Front of a desk robot's case; it carries window, display and carrier. Millimetres; x, y from the face's centre, z back from the window's front.

Rear shell: meets at z 9 on an 80 square outline, sides bowed at R800, corners R17.8; groove 1.1 inside it, 2.7 deep, with a 6 wide lug at bottom centre; four 2x8 screws at (±27, ±27), heads at z 29.6, sockets 5.7 wide ending at z 28.

Window: same outline 3.45 in, back at z 2.2, plus 0.2 black tape, open over the picture only; edge at z 1.2.

Display: 60.5x43x2.4, centred at x 2.25, front at z 3.95 on 0.35 foam; picture 49x36.7, central.

Carrier: face z 8.45, 2 thick, with a fence round the display, 63.7x46.2 outside, that reaches forward to z 6.15; 2x6 screws at (±9, ±28), heads z 10.15; 2.6 holes at (±18, -28).

Feet: 12x4x1 at x ±11, z 6.5; soles y -40.3.

Window push 50 N. Indoors. 5,000 a year; no moving side pieces in the tool.

Everything here stacks along z, so the frame is a shallow ABS moulding that opens along z too. A 2 mm floor behind the window's recess carries the tape. Under the display it thins to a 1.2 mm shelf, with four ribs round the panel at 0.25 mm of play. The shelf's opening is 0.8 mm larger than the picture on each side, and the black tape overhangs it by as much. Over the shelf's 1.2 mm that hides its edge up to about 34° off square; from steeper, a strip of the edge shows, and black ink on it would hide that.

A lip 2.4 mm high enters the shell's groove with 0.15 mm of play a side, and a notch clears the lug. Four towers rise to z 28 for the case screws. Solid, they would sink and cool slowly, so they are cored from the front to a wall of about 1.1 mm, where window and tape cover the holes. Ribs tie them to the corners.

Bosses at z 8.45 take the carrier's screws with 4.3 mm of grip, and two 2.3 mm pins locate it. The recesses for the feet run out toward the seam, so the core forms them without a slide.

CAD program (CadQuery, mm):

```python
"""Front frame."""

import math
import cadquery as cq

WIDTH = 80
SEAM_Z = 9
BOW_R, BOW_ANGLE = 800, 1.2  # each side bows, and blends into the corner's arc
BLEND_R, BLEND_ANGLE = 45, 12
DRAFT, FRAME_DRAFT, PIN_DRAFT, EDGE_DRAFT = 1, 1.5, 0.5, 3
RIM, RIM_Z, RIM_R = 3.3, 1.2, 2.8
SEAM_CHAMFER, LEAD_IN = 0.12, 0.3
WALL, FRAME_WALL = 2, 2.4
SKIN, LIP_H, LIP_PLAY = 1.1, 2.4, 0.15  # lip and groove
LUG_W, LUG_LEAD = 6, 15  # a lug in the groove and a notch in the lip: the case shuts one way only
RIB, ROOT_R = 1.2, 0.5
PLAY = 0.15  # a side, round pins and towers
LENS_T = 2.2
TAPE_T = 0.2
LEDGE_Z = LENS_T + TAPE_T
FLOOR_Z = LEDGE_Z + WALL
PANEL_W, PANEL_H, PANEL_T, PANEL_X = 60.5, 43, 2.4, 2.25  # the driver's ledge lies to one side
ACTIVE_W, ACTIVE_H = 49, 36.7
PANEL_PLAY, PANEL_RIB_L = 0.25, 30
SHELF_T, MASK_LAP = 1.2, 0.8  # the frame's shelf bears the panel, and the black tape hides its edge
SHELF_Z = LEDGE_Z + SHELF_T
FOAM_SQUEEZE = 0.3
GASKET_T = 0.5
CUSHION_T = 3
PANEL_Z = SHELF_Z + GASKET_T * (1 - FOAM_SQUEEZE)
PANEL_BACK_Z = PANEL_Z + PANEL_T
FENCE_Z = PANEL_Z + 2  # the frame's ribs end here, and the carrier's fence begins 0.2 behind
SHORT_SCREW = 6
LONG_SCREW = 8
PILOT_D = 1.6
BOSS_D = 4.4
TIP_ROOM = 0.6
CASE_PITCH = 54
TOWER_D, TOWER_CORE_D, TOWER_Z = 5.4, 3.4, 28
WELL_FLOOR = 1.6
TOWER_CORE_Z = TOWER_Z + WELL_FLOOR - LONG_SCREW - TIP_ROOM
CASE_SCREWS = [(i * CASE_PITCH / 2, j * CASE_PITCH / 2) for j in (1, -1) for i in (-1, 1)]
CARRIER_T = 2
CARRIER_Z = PANEL_BACK_Z + CUSHION_T * (1 - FOAM_SQUEEZE)
CARRIER_SCREW_X, CARRIER_PIN_X, CARRIER_ROW_Y = 9, 18, 28
CARRIER_SCREWS = [(i * CARRIER_SCREW_X, j * CARRIER_ROW_Y) for j in (1, -1) for i in (-1, 1)]
CARRIER_PINS = [(i * CARRIER_PIN_X, -CARRIER_ROW_Y) for i in (-1, 1)]
PIN_D, PIN_CORE_Z = 2.3, CARRIER_Z - RIB
SPOT_Z = CARRIER_Z + 1.7
FOOT_T = 1.5
FOOT_SEAT_Y = -38.8
FOOT_PLAY = 0.2
CENTRE_HEIGHT = FOOT_T - FOOT_SEAT_Y
TOE_W, TOE_L, TOE_T, TOE_X, TOE_Z = 12, 4, 1, 11, 6.5  # two front feet under the frame take a pat on the brow
TOE_SEAT_Y = TOE_T - CENTRE_HEIGHT


def tan(degrees):
    return math.tan(math.radians(degrees))


def outline(inset, z):
    """The case's outline at depth z, inset all round: a bowed side, a blend and a corner arc, four times."""
    def ray(angle):
        return cq.Vector(math.cos(math.radians(angle)), math.sin(math.radians(angle)), 0)

    def at(centre, radius, angle, turn):
        point = centre + ray(angle) * (radius - inset)
        return ray(turn) * point.x + ray(turn + 90) * point.y

    bow = cq.Vector(WIDTH / 2 - BOW_R, 0, 0)
    blend = bow + ray(BOW_ANGLE) * (BOW_R - BLEND_R)
    corner_r = BLEND_R - (blend.y - blend.x) / (ray(BLEND_ANGLE).x - ray(BLEND_ANGLE).y)
    corner = blend + ray(BLEND_ANGLE) * (BLEND_R - corner_r)
    arcs = [(bow, BOW_R, -BOW_ANGLE, BOW_ANGLE), (blend, BLEND_R, BOW_ANGLE, BLEND_ANGLE),
            (corner, corner_r, BLEND_ANGLE, 90 - BLEND_ANGLE),
            (cq.Vector(blend.y, blend.x, 0), BLEND_R, 90 - BLEND_ANGLE, 90 - BOW_ANGLE)]
    first = at(bow, BOW_R, -BOW_ANGLE, 0)
    sketch = cq.Workplane("XY", origin=(0, 0, z)).moveTo(first.x, first.y)
    for turn in (0, 90, 180, 270):
        for centre, radius, start, end in arcs:
            sketch = sketch.threePointArc(at(centre, radius, (start + end) / 2, turn), at(centre, radius, end, turn))
    return sketch.close()


def drafted(inset, z, height, draft):
    """A block on the case's outline at depth z, narrowing toward z + height."""
    near = outline(inset, z).val()
    far = outline(inset + abs(height) * tan(draft), z + height).val()
    return cq.Workplane(obj=cq.Solid.makeLoft([near, far], True))


def flared(w, h, r, origin, height, draft):
    """A block on a rounded rectangle, widening upward."""
    grow = height * tan(draft)
    near = cq.Sketch().rect(w, h).vertices().fillet(r)
    far = cq.Sketch().rect(w + 2 * grow, h + 2 * grow).vertices().fillet(r + grow)
    return (
        cq.Workplane("XY", origin=origin)
        .placeSketch(near, far.moved(cq.Location(cq.Vector(0, 0, height))))
        .loft()
    )


def peg(places, d, tip_z, root_z, draft=DRAFT):
    """Drafted round bosses, or cores for holes: d across at tip_z, and wider toward root_z."""
    tip, root = d / 2, d / 2 + abs(root_z - tip_z) * tan(draft)
    cone = cq.Solid.makeCone(*((tip, root) if tip_z < root_z else (root, tip)), abs(root_z - tip_z))
    return (
        cq.Workplane("XY", origin=(0, 0, min(tip_z, root_z)))
        .pushPoints(places)
        .eachpoint(lambda loc: cone.moved(loc), True)
    )


def pilot(body, places, mouth_z, floor_z):
    """Cored pilot holes for the screws, with their lead-in."""
    lead_z = mouth_z + math.copysign(1.5 * LEAD_IN, floor_z - mouth_z)
    return (
        body.cut(peg(places, PILOT_D, floor_z, mouth_z, PIN_DRAFT))
        .cut(peg(places, PILOT_D - LEAD_IN, lead_z, mouth_z, 45))
    )


lip_z = SEAM_Z + LIP_H
pocket_w, pocket_h = PANEL_W + 2 * PANEL_PLAY, PANEL_H + 2 * PANEL_PLAY

frame = (
    drafted(0, SEAM_Z, RIM_Z - SEAM_Z, FRAME_DRAFT)
    .edges("<Z").fillet(RIM_R)
    .edges(">Z").chamfer(SEAM_CHAMFER)
    .union(drafted(SKIN + LIP_PLAY, SEAM_Z, LIP_H, DRAFT))
    .edges(">Z").chamfer(LEAD_IN)
)

# recess for the lens
frame = frame.cut(drafted(RIM - LEDGE_Z * tan(FRAME_DRAFT), 0, LEDGE_Z, FRAME_DRAFT))

# the room behind the ledge, less the towers for the case screws and the ribs that tie them to the corners
corner_ribs = (
    cq.Workplane("XY", origin=(0, 0, FLOOR_Z))
    .polarArray(CASE_PITCH / math.sqrt(2), 45, 360, 4)
    .rect(9, RIB, centered=(False, True))
    .extrude(SEAM_Z - FLOOR_Z, taper=DRAFT)
)
room = (
    drafted(FRAME_WALL, lip_z, FLOOR_Z - lip_z, DRAFT)
    .cut(peg(CASE_SCREWS, TOWER_D, TOWER_Z, FLOOR_Z))
    .edges("<Z").fillet(ROOT_R)
    .cut(corner_ribs)
)
frame = frame.cut(room)

# the display's pocket, with a rib on each side, and the window in its shelf
for w, h in ((pocket_w + 2 * RIB, PANEL_RIB_L), (PANEL_RIB_L, pocket_h + 2 * RIB)):
    frame = frame.union(
        cq.Workplane("XY", origin=(PANEL_X, 0, FLOOR_Z)).rect(w, h).extrude(FENCE_Z - FLOOR_Z, taper=DRAFT)
    )
frame = (
    frame.cut(flared(pocket_w, pocket_h, 0.8, (PANEL_X, 0, SHELF_Z), FENCE_Z - SHELF_Z, DRAFT))
    .cut(flared(pocket_w, pocket_h, 0.8, (PANEL_X, 0, FENCE_Z - LEAD_IN - 0.1), 2 * LEAD_IN, 45))
    .cut(flared(ACTIVE_W + 2 * MASK_LAP, ACTIVE_H + 2 * MASK_LAP, 1 + MASK_LAP, (0, 0, LEDGE_Z), SHELF_T, FRAME_DRAFT))
)

# notch for the shell's lug
notch_w = LUG_W / 2 + PLAY
notch_top_w = notch_w + LIP_H * tan(LUG_LEAD)
notch = (
    cq.Workplane("XZ", origin=(0, SKIN - WIDTH / 2, 0))
    .polyline([(-notch_w, SEAM_Z), (notch_w, SEAM_Z), (notch_top_w, lip_z), (-notch_top_w, lip_z)])
    .close()
    .extrude(WALL, both=True)
)
frame = frame.cut(notch)

# level recesses for the front feet, open toward the seam
toe_w = TOE_W / 2 + FOOT_PLAY
toe_top_w = toe_w + 2 * TOE_L * tan(EDGE_DRAFT)
toe_z = TOE_Z - TOE_L / 2 - FOOT_PLAY
for x in (-TOE_X, TOE_X):
    frame = frame.cut(
        cq.Workplane("XZ", origin=(x, TOE_SEAT_Y, toe_z))
        .polyline([(-toe_w, 0), (toe_w, 0), (toe_top_w, 2 * TOE_L), (-toe_top_w, 2 * TOE_L)])
        .close()
        .extrude(TOE_T)
    )

# the towers rise on, and are cored from the front
frame = (
    frame.union(peg(CASE_SCREWS, TOWER_D, TOWER_Z, lip_z))
    .edges(">Z").chamfer(LEAD_IN)
    .cut(peg(CASE_SCREWS, TOWER_CORE_D, TOWER_CORE_Z, LEDGE_Z))
)
frame = pilot(frame, CASE_SCREWS, TOWER_Z, TOWER_CORE_Z)

# bosses and pins for the carrier
frame = (
    frame.union(peg(CARRIER_SCREWS + CARRIER_PINS, BOSS_D, CARRIER_Z, FLOOR_Z))
    .edges("%CIRCLE")
    .filter(lambda e: abs(e.Center().z - FLOOR_Z) < 0.01 and BOSS_D / 2 < e.radius() < TOWER_D / 2)
    .fillet(ROOT_R)
)
frame = pilot(frame, CARRIER_SCREWS, CARRIER_Z, SPOT_Z - SHORT_SCREW - TIP_ROOM)
frame = (
    frame.union(peg(CARRIER_PINS, PIN_D, CARRIER_Z + CARRIER_T + LEAD_IN, CARRIER_Z))
    .union(peg(CARRIER_PINS, PIN_D - 2 * LEAD_IN, CARRIER_Z + CARRIER_T + 2 * LEAD_IN, CARRIER_Z + CARRIER_T + LEAD_IN, 45))
    .cut(peg(CARRIER_PINS, PIN_D - LEAD_IN, PIN_CORE_Z, LEDGE_Z))
)

result = frame
```
